This shaft carries a toy quadcopter's propeller at up to 7,900 rpm, with 4.8 mN·m of torque and 0.6 N of lift along it. Heights in mm from the gear's underside: a plastic gear with a 1.84 bore is pressed on from 0 to 4.0; oiled bronze bushes with 2.0 bores lie at 4.1 to 6.6 and 20.7 to 23.2; the propeller's hexagonal socket, 2.64 across flats, spans 24.3 to 28.8, and an M1.6 × 4 screw clamps its 1.1 thick floor on the shaft's end. Total end float is to be 0.2, an owner must be able to change the propeller, and 800,000 shafts are needed a year.

At 800,000 a year, a headed shaft saves turning a thin bar down from the size of its hexagon. I use cold-heading steel C10C, ground where it runs and plated.

- **Gear end:** 1.9 mm across and knurled, so it bites into the 1.84 mm bore. Torsion there is 16 × 4.8 / (π × 1.9³) = 3.6 MPa.
- **Running length:** 1.97 mm across, which leaves 0.03 mm in the bushes.
- **Head:** a hexagon 2.6 mm across flats and 5.5 mm long carries the torque, so the screw does not have to. Its shoulder is wider than the upper bush's bore and stops the shaft from dropping. With the gear's hub below the lower bush, this sets the 0.2 mm float.
- **Thread:** M1.6, 3.6 mm deep. The screw enters by 2.9 mm, and 0.5 mm of steel remains at the flats. The drilled hole ends within the hexagon and does not weaken the thin shank.

CAD program (build123d, mm):

```python
"""Rotor shaft. The gear's underside, from which the brief measures heights, lies at z = 21.1 (GEAR_Z) here."""

import math
from build123d import *

TUBE_BOTTOM = 25.2
TUBE_TOP = 44.3
GEAR_Z = 21.1
END_PLAY = 0.2
SHAFT_D, KNURL_D, SHAFT_HEX, SHAFT_HEAD, PROP_SCREW = 1.97, 1.9, 2.6, 5.5, (1.6, 0.35, 4)
TAP_DEPTH, TAP_DRILL = 3.6, (1.25, 4.3)
SHAFT_TOP = TUBE_TOP + END_PLAY / 2 + SHAFT_HEAD


def tan(degrees):
    return math.tan(math.radians(degrees))


def outline(corners, z=0.0, inset=0.0):
    """A closed outline at height z through corners (x, y, radius), drawn inward by inset."""
    if sum(a[0] * b[1] - b[0] * a[1] for a, b in zip(corners, corners[1:] + corners[:1])) < 0:
        corners = corners[::-1]
    points, ends = [Vector(c[0], c[1], z) for c in corners], []
    for k, (point, corner) in enumerate(zip(points, corners)):
        a, b = (point - points[k - 1]).normalized(), (points[(k + 1) % len(points)] - point).normalized()
        turn = math.atan2(a.cross(b).Z, a.dot(b))
        point = point + Vector(0, 0, 1).cross(a + b) * (inset / (1 + a.dot(b)))
        r = max(corner[2] - inset * math.copysign(1, turn), 0.15) if corner[2] else 0
        reach = r * math.tan(abs(turn) / 2)
        ends.append((point - a * reach, point + (b - a).normalized() * (r / math.cos(turn / 2) - r) if r else None, point + b * reach))
    edges = []
    for (start, middle, end), after in zip(ends, ends[1:] + ends[:1]):
        if middle is not None:
            edges.append(Edge.make_three_point_arc(start, middle, end))
        if (after[0] - end).length > 1e-5:
            edges.append(Edge.make_line(end, after[0]))
    return Wire(edges)


def turned(section, at=(0, 0)):
    """A section of (radius, z) or (radius, z, fillet), revolved about the vertical through at."""
    return Solid.revolve(Plane.XZ * Face(outline([(*p, 0)[:3] for p in section])), 360, Axis.Z).moved(Pos(at[0], at[1]))


def cut(*solids):
    add(list(solids), mode=Mode.SUBTRACT)


neck, head = TUBE_BOTTOM - END_PLAY / 2, SHAFT_TOP - SHAFT_HEAD
with BuildPart() as shaft:
    add(turned([(0, GEAR_Z), (KNURL_D / 2 - 0.2, GEAR_Z), (KNURL_D / 2, GEAR_Z + 0.3), (KNURL_D / 2, neck - 0.1), (SHAFT_D / 2, neck), (SHAFT_D / 2, head), (0, head)]))
    with BuildSketch(Plane.XY.offset(head)):
        RegularPolygon(SHAFT_HEX / 2, 6, major_radius=False)
    extrude(amount=SHAFT_HEAD)
    thread, drill, floor = PROP_SCREW[0] / 2, TAP_DRILL[0] / 2, SHAFT_TOP - TAP_DRILL[1]
    cut(turned([(0, SHAFT_TOP), (thread, SHAFT_TOP), (thread, SHAFT_TOP - TAP_DEPTH), (drill, SHAFT_TOP - TAP_DEPTH), (drill, floor), (0, floor - drill * tan(31))]))

result = shaft.part
```
